- Job: the outer liquid chamber of an air-operated diaphragm pump. It closes one diaphragm and houses the inlet ball.
- Datum: x runs outward from the pump's middle plane; heights are from the rod axis.
- Rim face at x = 66.5, clamping two skins on a housing rim 199 mm across. Eight 5/16 inch screws on radius 88.5, the first 22.5° off horizontal. The skin's half-round bead is 3 wide and 1.5 high, at radius 81.
- At full stroke the diaphragm's fold lies on the inside wall from radius 61 outward, and the plate's 30 mm hexagon reaches x = 105.
- Manifold faces at +111 and −104.5, centred on x = 98.5, each with four 5/16-18 screws on 45.5 x 58.5.
- Ball seats 56 across enter 6 mm at the top and 2.5 mm at the bottom.
- Inlet ball 30 across; its centre rests 8.25 above the lower face and lifts 10.
- 8.6 bar; oils, paint, slurry.
- 8,000 a year.

Eight thousand a year pays for a die, so this is A380, die cast, with the rim and both flanges machined afterwards. The crown is 5 mm thick on a 158 mm radius. At 8.6 bar the plain shell carries 0.86 × 158 / 10 = 14 MPa, and it clears the plate's hexagon by about 2 mm. That sum doesn't cover the strip where the passage crosses the crown. There the wall is 4.7 mm thick and stands 3.4 mm further out at mid-height, so the shell's pull of 0.86 × 158 / 2 = 68 N/mm can add 6 × 68 × 3.4 / 4.7² = 63 MPa of bending, and more toward the shoulders, where the step grows. A380 yields at about 160 MPa; a sample machined from 6061-T6, which yields at about 275 MPa, must hold 1.5 × 8.6 × 275 / 160 = 22 bar of water without lasting distortion before the die is cut.

The upright passage beside the dome would normally need a sand core. Here its flat sides run back to the rim with 1° of draft, so the outside draws. A slide from each flange forms the passage and the ball's cage.

Liquid enters the dome through a window 29 mm wide. It ends at radius 59 with a 3 mm rounded edge, so the fold, which reaches in to 61, lies on unbroken metal. Three slim fingers guide the ball and stop it after 10 mm.

The rim has a 1 mm groove for the bead and a 4 mm rounded mouth for the diaphragm to roll over. Pockets outside the bead keep the rim's walls even. The top and bottom ones meet cored holes from the flanges, all on the dry side of the seals.

The model, in build123d:

```python
"""Chamber."""

import math
from collections import namedtuple
from functools import cache
from build123d import *

def grid(u, v):
    return [(i * u, j * v) for i in (-1, 1) for j in (-1, 1)]


Thread = namedtuple("Thread", "d pitch drill taper", defaults=[None])
UNC_1_4, UNC_5_16, UNC_3_8 = Thread(6.35, 1.27, 5.1), Thread(7.94, 1.411, 6.6), Thread(9.53, 1.588, 8)
UNF_1_2 = Thread(12.7, 1.27, 11.5)  # for the stud that holds the diaphragm's plates; this part has no such thread
CLEAR = {UNC_1_4: 7, UNC_5_16: 8.8, UNC_3_8: 10.5, UNF_1_2: 13}
DRAFT, WALL = 1, 4.5  # all castings
STOCK, DIE_STOCK, CORE_DRAFT = 2.5, 0.5, 2  # machining stock on sand and on die castings, and the taper of a die's cores
SLOPE, CORE_SLOPE = math.tan(math.radians(DRAFT)), math.tan(math.radians(CORE_DRAFT))
SUCTION_FACE_Z = 54
AXIS_Z = 160
CHAMBER_TOP, SEAM = 111, 1.5
CHAMBER_BOTTOM = SUCTION_FACE_Z + SEAM - AXIS_Z
BALL_X, FLANGE_W, FLANGE_L, FLANGE_T, FLANGE_R = 98.5, 63, 76, 11, 8.5
FLANGE_HOLES = [(BALL_X + x, y) for x, y in grid(22.75, 29.25)]  # the two inner ones first
FLANGE_THREAD = 13.5
TUBE_R = 17.75
DOME_R = 26.25
BORE_R, POCKET_R, CAGE_H = 13, 21.5, 36
BALL_D, BALL_LIFT = 30, 10
SEAT_T = 10
SEAT_MOUTH = 28
SEAT_ANGLE = 30
SEAT_POCKET, SEAT_BELOW, SEAT_PLAY = 56.6, 6, 0.1
SEAT_ABOVE = SEAT_T + SEAT_PLAY - SEAT_BELOW - SEAM
BALL_REST = BALL_D / 2 / math.sin(math.radians(SEAT_ANGLE)) - SEAT_MOUTH / 2 / math.tan(math.radians(SEAT_ANGLE))
FINGER_R, FINGER_T, INLET_FINGER_T = 16.5, 5, 3.5  # the outlet ball's fingers, in the manifold above, are 5 thick; the chamber's are 3.5, since the liquid passes between ball and lip
RIM_R = 99.5
RIM_FACE = 63.5
BOLT_R = 88.5
DIAPHRAGM_T, OVERLAY_T, PINCH = 2.5, 1, 0.5  # the skins are squeezed by PINCH between the rims and between the plates
RIM_BEAD = 81
BEAD_W = 3
BEAD_GROOVE = 1
RIM_POCKET = (RIM_BEAD + 3, RIM_R - 4)
DIAPHRAGM_X = RIM_FACE - PINCH
CHAMBER_FACE = DIAPHRAGM_X + DIAPHRAGM_T + OVERLAY_T
CHAMBER_BACK, BOSS_X, BOSS_SPOT, CROWN_X = 75.5, 82.5, 19.5, 113
RIM_PARTING = Plane.YZ.offset(CHAMBER_BACK - 1)
RIB_ANGLES, DRAIN_Z = (0, 45, 135, 180, 225, 315), -59.5
RIM_HOLES = [(BOLT_R * math.cos(a), BOLT_R * math.sin(a)) for a in (math.radians(22.5 + 45 * k) for k in range(8))]
MOUTH_R = 76
MOUTH_EDGE = 4
DOME_ANGLE = 50
WINDOW_R, WINDOW_W, WINDOW_EDGE, LIP_X = 59, 29, 3, 92  # a lip carries the dome's wall across each end of the passage, past the fold's reach
X, Y, Z = Vector(1, 0, 0), Vector(0, 1, 0), Vector(0, 0, 1)
CHAMBER_FLANGES = [(Z, CHAMBER_TOP, SEAT_BELOW), (-Z, CHAMBER_BOTTOM, SEAT_ABOVE)]  # the way out, level, and depth of the seat's pocket


def turned(*profile, axis=Axis.Z):
    """A solid of revolution through corners (r, along) or (r, along, corner radius)."""
    with BuildPart() as solid:
        radial = Y if axis.direction == X else X
        with BuildSketch(Plane((0, 0, 0), x_dir=radial, z_dir=radial.cross(axis.direction))):
            outline(*profile)
        revolve(axis=axis)
    return solid.part


def outline(*corners):
    """Adds to the open sketch a polygon through corners (u, v) or (u, v, radius)."""
    face = Face(Wire.make_polygon([c[:2] for c in corners]))
    for u, v, radius in (c for c in corners if len(c) == 3):
        face = face.fillet_2d(radius, [face.vertices().sort_by_distance((u, v, 0))[0]])
    add(face)


def hole(d, depth, point=True):
    """A drilled hole from z = 0 down, with the drill's point or a flat floor."""
    return turned((0, 0), (d / 2, 0), (d / 2, -depth), (0, -depth - 0.3 * d * point))


def cored(d, depth, *radius):
    """A die's core pin from z = 0 down, which leaves stock in a hole of that size; its root is chamfered."""
    r = (d - DIE_STOCK) / 2
    return turned((0, DIE_STOCK), (r + 0.3, DIE_STOCK), (r, DIE_STOCK - 0.3), (r - depth * CORE_SLOPE, -depth, *radius), (0, -depth))


def pocket(depth, *corners, taper=CORE_DRAFT):
    """A die's core of that outline from z = 0 down, with a rounded floor."""
    with BuildPart() as core:
        with BuildSketch(Plane.XY.offset(DIE_STOCK)):
            outline(*corners)
        extrude(amount=depth + DIE_STOCK, dir=-Z, taper=taper)
        fillet(core.edges().group_by(Axis.Z)[0], 1)
    return core.part


def sector(r0, r1, half_angle, depth):
    """A die's core in the shape of a ring's sector, from z = 0 down."""
    with BuildPart() as core:
        with BuildSketch(Plane.XY.offset(DIE_STOCK)) as plan:
            Circle(r1)
            Circle(r0, mode=Mode.SUBTRACT)
            add(Face(Wire.make_polygon([(0, 0), *(Vector(2 * r1, 0).rotate(Axis.Z, s * half_angle) for s in (-1, 1))])), mode=Mode.INTERSECT)
            fillet(plan.vertices(), 2)
        extrude(amount=depth + DIE_STOCK, dir=-Z, taper=CORE_DRAFT)
        fillet(core.edges().group_by(Axis.Z)[0], 1)
    return core.part


def drill_depth(thread, depth):
    return depth + round(1.5 * thread.pitch + 0.3, 1)


def tapped(thread, depth, point=True):
    floor = -drill_depth(thread, depth)
    return turned((0, 0), (thread.d / 2, 0), (thread.d / 2, -depth), (thread.drill / 2, -depth), (thread.drill / 2, floor), (0, floor - 0.3 * thread.drill * point))


def placed(tool, out, level, places):
    """The tool on the face that looks along `out` at that level; places are the other two coordinates."""
    k = [abs(v) for v in out].index(1)
    return [Plane((*p[:k], level, *p[k:]), z_dir=out) * tool for p in places]


def sink(*where):
    """Cuts the placed tool into the open part."""
    add(placed(*where), mode=Mode.SUBTRACT)


def drafted(plane, reach, *corners):
    """A prism on the parting plane that narrows to both sides."""
    with BuildPart() as solid:
        with BuildSketch(plane):
            outline(*corners)
        extrude(amount=reach, both=True, taper=DRAFT)
    return solid.part


def span(u0, u1, v0, v1, *radius):
    return [(u0, v0, *radius), (u1, v0, *radius), (u1, v1, *radius), (u0, v1, *radius)]


def symmetric(*corners):
    """The corners of a right-hand side, and back along the left."""
    return [*corners, *((-u, *rest) for u, *rest in corners[::-1])]


def fingers(top, thickness=FINGER_T):
    """Three fingers that guide a ball and stop its lift; z = 0 is the flange face under it."""
    reach = SEAT_ABOVE - SEAT_PLAY + BALL_REST + BALL_LIFT + BALL_D / 2 * math.sqrt(2)
    tip, root = thickness / 2 - 0.5, thickness / 2 + 0.5
    with BuildPart() as finger:
        with BuildSketch(Plane.XZ):
            outline((FINGER_R + 0.5, -STOCK), (DOME_R, -STOCK), (DOME_R, top), (8.6, top), (9, reach - 9), (FINGER_R, reach - FINGER_R))
        extrude(amount=FINGER_T, both=True)
        with BuildSketch(Plane.YZ):
            outline((-tip, -STOCK), (tip, -STOCK), (root, top), (-root, top))
        extrude(amount=DOME_R, mode=Mode.INTERSECT)
    return [Rot(Z=a) * finger.part for a in (0, 120, 240)]


def bead_groove():
    return turned(*span(RIM_BEAD - BEAD_W / 2, RIM_BEAD + BEAD_W / 2, -BEAD_GROOVE, 0))


def upright(radius, z0, z1):
    """A round column on the balls' axis whose flat sides run back to the rim, so that it draws."""
    x, y = radius * math.sin(math.radians(DRAFT)), radius * math.cos(math.radians(DRAFT))
    back = y + (BALL_X + x - CHAMBER_BACK + 2) * SLOPE
    with BuildPart() as column:
        with BuildSketch(Plane.XY.offset(z0)):
            with BuildLine():
                Polyline((BALL_X + x, y), (CHAMBER_BACK - 2, back), (CHAMBER_BACK - 2, -back), (BALL_X + x, -y))
                ThreePointArc((BALL_X + x, -y), (BALL_X + radius, 0), (BALL_X + x, y))
            make_face()
        extrude(amount=z1 - z0, dir=Z)
    return column.part


def dome_line(inset, foot):
    """Draws the chamber's crown and shoulder, as (x, r), that far inside the skin."""
    crown = RadiusArc((CROWN_X - inset, 0), (CROWN_X - 5.7 - inset * 0.96, 42 - inset * 0.27), -158 + inset)
    return TangentArc(crown @ 1, foot, tangent=crown % 1)


def mouth_edges(part):
    return [e for e in part.edges().filter_by(GeomType.CIRCLE) if abs(e.radius - MOUTH_R) < 0.01]


def chamber_flange(back, face):
    """A flange with its stock, and the post that takes its inner screws."""
    way, x0, x1 = math.copysign(1, face - back), BALL_X - FLANGE_W / 2, BALL_X + FLANGE_W / 2
    wide, narrow = FLANGE_L / 2 + 0.2, FLANGE_L / 2 + 0.2 - FLANGE_W * SLOPE
    with BuildPart() as flange:
        with BuildSketch(Plane.XY.offset(face + way * DIE_STOCK)):
            outline((x0, -wide, FLANGE_R), (x1, -narrow, FLANGE_R), (x1, narrow, FLANGE_R), (x0, wide, FLANGE_R))
        extrude(amount=40, dir=-way * Z)
        plate = drafted(RIM_PARTING, 60, *span(-50, 50, *sorted((back - way * 0.5, face + way * 2))))
        post = drafted(RIM_PARTING, BOSS_X - CHAMBER_BACK + 0.6, *span(-45, 45, *sorted((way * 84, face - way * 5))))
        add(plate + post, mode=Mode.INTERSECT)
        fillet([e for e in flange.edges() if abs(e.center().Z - back) < 1 and e.center().X > BOSS_X + 3], 1.2)
    return flange.part


@cache
def chamber_casting():
    back = CHAMBER_BACK
    with BuildPart() as column:
        add(upright(DOME_R, CHAMBER_BOTTOM + 5, CHAMBER_BOTTOM + 38.5))
        fillet(column.edges().group_by(Axis.Z)[-1].sort_by(Axis.X)[1:], 20)
        add(upright(TUBE_R, CHAMBER_BOTTOM + 8, CHAMBER_TOP - 5))
        fillet([e for e in column.edges(Select.NEW) if e.center().X > back], 6)
    with BuildPart() as rib:
        with BuildSketch(Plane.XY.offset(-3)):
            outline((back - 0.5, 51), (back + 27, 51), (back + 22.5, 61, 20), (back + 4.5, 82.5, 6), (back + 4.5, 86.5), (back - 0.5, 86.5))
        extrude(amount=6)
        add(drafted(RIM_PARTING, 30, *span(0, 100, -2.1, 2.1)), mode=Mode.INTERSECT)
        fillet([e for e in rib.edges() if abs(e.center().Z) > 1 and e.center().X > back + 3 and 52 < e.center().Y < 86], 1.2)
    r = BOSS_SPOT / 2
    boss = turned((0, back - 2), (r + 1.2, back - 2), (r + 1.15, back + 0.2), (r + 0.35, back + 1, 2), (r + 0.2, BOSS_X - 0.6, 1.5), (r - 1, BOSS_X + 0.3), (r - 1.2, BOSS_X + 1.5), (0, BOSS_X + 1.5), axis=Axis.X)
    with BuildPart() as body:
        with BuildSketch() as section:
            with BuildLine():
                dome_line(0, (back, 72))
                Polyline((back, 72), (back, RIM_R + 12), (CHAMBER_FACE - DIE_STOCK, RIM_R + 12), (CHAMBER_FACE - DIE_STOCK, 0), (CROWN_X, 0))
            make_face()
            fillet(section.vertices().sort_by_distance((back, 72, 0))[0], 5)
        revolve(axis=Axis.X)
        add(column.part)
        fillet([e for e in body.edges(Select.NEW) if abs(e.center().Z) < 98], 2.5)
        add(turned((RIM_R - 0.3, back - 14), (RIM_R, back - 0.6, 1), (RIM_R - 3.6, back + 3), (RIM_R + 20, back + 3), (RIM_R + 20, back - 14), axis=Axis.X), mode=Mode.SUBTRACT)  # the rim's edge
        add([chamber_flange(CHAMBER_TOP - FLANGE_T, CHAMBER_TOP), chamber_flange(CHAMBER_BOTTOM + FLANGE_T, CHAMBER_BOTTOM)])
        fillet([e for e in body.edges(Select.NEW) if e.center().X > BOSS_X + 3], 3)
        add(turned((82, back - 2), (84.3, back + 0.3, 2), (84.6, back + 5, 1.5), (88.6, back + 5, 1.5), (88.9, back + 0.3, 2), (91.2, back - 2), axis=Axis.X))
        add([Pos(0, y, z) * boss for y, z in RIM_HOLES])
        add([Rot(X=a) * rib.part for a in RIB_ANGLES])
        add(Pos(Z=DRAIN_Z) * turned((0, BALL_X), (11, BALL_X), (10.3, 120, 2), (0, 120), axis=Axis.X))  # drain boss, left blind
        fillet(body.edges(Select.NEW), 1.5)
        sink(turned((0, 0), (r, 0), (r + 40 * SLOPE, 40), (0, 40)), X, BOSS_X, RIM_HOLES)  # the screws' seats, with room for a socket
    return body.part


def chamber_cores():
    """The inside of the dome, its window to the passage with rounded edges, and pockets that thin the rim outside its bead."""
    foot = (CHAMBER_FACE + 10 * math.tan(math.radians(DOME_ANGLE)), MOUTH_R - 10)
    with BuildPart() as window:
        with BuildSketch(Plane.YZ.offset(LIP_X - 7)) as plan:
            Circle(WINDOW_R)
            Rectangle(WINDOW_W, 3 * WINDOW_R, mode=Mode.INTERSECT)
            fillet(plan.vertices(), 5)
        extrude(amount=14, taper=DRAFT)
        fillet(window.edges().group_by(Axis.X)[-1], 1)
    with BuildPart() as dome:
        with BuildSketch() as section:
            with BuildLine():
                dome_line(WALL + 0.5, foot)
                Polyline(foot, (CHAMBER_FACE, MOUTH_R), (CHAMBER_FACE - 2, MOUTH_R + 0.5), (CHAMBER_FACE - 2, 0), (CROWN_X - WALL - 0.5, 0))
            make_face()
            fillet(section.vertices().sort_by_distance((*foot, 0))[0], 2 * MOUTH_EDGE)
        revolve(axis=Axis.X)
        add(window.part)
        fillet(dome.edges(Select.NEW), WINDOW_EDGE)
    rim, column = Plane((CHAMBER_FACE, 0, 0), x_dir=Z, z_dir=-X), (0, 180)
    pockets = [(sector(*RIM_POCKET, 14.5, 5.5), column), (sector(*RIM_POCKET, 17.5, 4), (45, 90, 135, 225, 270, 315))]
    return [dome.part, *(rim * Rot(Z=a) * core for core, angles in pockets for a in angles)]


def flange_cores(out, level):
    """Pins and slots that thin a chamber's flange round its seat pocket."""
    side = pocket(FLANGE_T - WALL, (-15.5, 35, 1.5), (-15.5, 26, 1.5), (0, 32, 25), (15.5, 26, 1.5), (15.5, 35, 1.5))
    spots = [(BALL_X + x, y) for x, y in grid(26, 20)]
    pins = [(cored(6, 25, 1), spots[:2]), (cored(6, FLANGE_T - WALL, 1), spots[2:]), (cored(UNC_5_16.drill, abs(level) - BOLT_R - 0.5), FLANGE_HOLES[:2])]
    pins.append((cored(5.5, abs(level) - MOUTH_R, 0.5), [(BALL_X + x, y) for x, y in grid(27, 17.5)[:2]]))  # they run into the pins beside them, and thin the root of the lip
    return [*(Plane((BALL_X, 0, level), x_dir=s * X, z_dir=out) * side for s in (1, -1)), *(pin for tool, places in pins for pin in placed(tool, out, level, places))]


@cache
def chamber_slides():
    """The upright passage, which narrows downward, and the ball's cage under it; both reach toward the rim, behind the lips."""
    r, back, top, axis = BORE_R + 0.8, -23, CHAMBER_TOP + 1 - CHAMBER_BOTTOM, -CHAMBER_BOTTOM
    lip, tip, root = LIP_X - BALL_X, WINDOW_R + 4, MOUTH_R - 3  # the back of a lip slopes from its tip to the rim
    with BuildPart() as passage:
        with BuildSketch(Plane((0, 0, top), x_dir=X, z_dir=-Z)):
            outline((r + 0.3, r, r - 0.1), (back, r, 6), (back, -r, 6), (r + 0.3, -r, r - 0.1))
        extrude(amount=top - CAGE_H, taper=0.55)
        with BuildSketch(Plane.XZ):
            outline((back - 1, axis + root), (lip - 0.1, axis + tip, 1), (lip, axis + WINDOW_R), (lip, axis - WINDOW_R), (lip + 0.2, CAGE_H - 1), (back - 1, CAGE_H - 1))
        extrude(amount=DOME_R, both=True, mode=Mode.SUBTRACT)
    with BuildPart() as room:
        add(turned((0, -1), (POCKET_R + 0.5, -1), (POCKET_R - 0.7, CAGE_H + 3.5, 19), (0, CAGE_H + 3.5)))
        add(Rot(X=180) * pocket(axis - tip + 2, (0, 20.3, 1.5), (-15, 20.3, 6), (back, 10, 6), (back, -10, 6), (-15, -20.3, 6), (0, -20.3, 1.5), taper=DRAFT))
        with BuildSketch(Plane.YZ):
            outline(*symmetric((POCKET_R + 1, -1), (POCKET_R - 2.5, CAGE_H - 7.5), (BORE_R - 0.5, CAGE_H), (BORE_R - 3, axis - WINDOW_R)))  # a full wall behind the seats of the two lowest screws
        extrude(amount=DOME_R, both=True, mode=Mode.INTERSECT)
        with BuildSketch(Plane.XZ):
            outline((back - 1, -1), (DOME_R, -1), (DOME_R, CAGE_H), (lip + 0.5, CAGE_H), (lip + 0.5, axis - tip), (back - 1, axis - root))
        extrude(amount=DOME_R, both=True, mode=Mode.INTERSECT)
        add([*fingers(axis - WINDOW_R, INLET_FINGER_T), passage.part], mode=Mode.SUBTRACT)
    return [[Pos(BALL_X, 0, CHAMBER_BOTTOM) * core, *flange_cores(out, level)] for core, (out, level, _) in zip((passage.part, room.part), CHAMBER_FLANGES)]


upper, lower = chamber_slides()
with BuildPart() as chamber:
    add(chamber_casting())
    add(chamber_cores() + upper + lower, mode=Mode.SUBTRACT)
    split(bisect_by=Plane.YZ.offset(CHAMBER_FACE))
    fillet(mouth_edges(chamber), MOUTH_EDGE)
    sink(bead_groove(), -X, CHAMBER_FACE, [(0, 0)])
    for out, face, seat in CHAMBER_FLANGES:
        split(bisect_by=Plane((0, 0, face), z_dir=-out))
        sink(hole(SEAT_POCKET, seat, False), out, face, [(BALL_X, 0)])
        sink(tapped(UNC_5_16, FLANGE_THREAD), out, face, FLANGE_HOLES[:2])
        sink(hole(UNC_5_16.d, FLANGE_T + 1, False), out, face, FLANGE_HOLES[2:])
    sink(hole(CLEAR[UNC_5_16], 20), X, BOSS_X, RIM_HOLES)

result = chamber.part
```
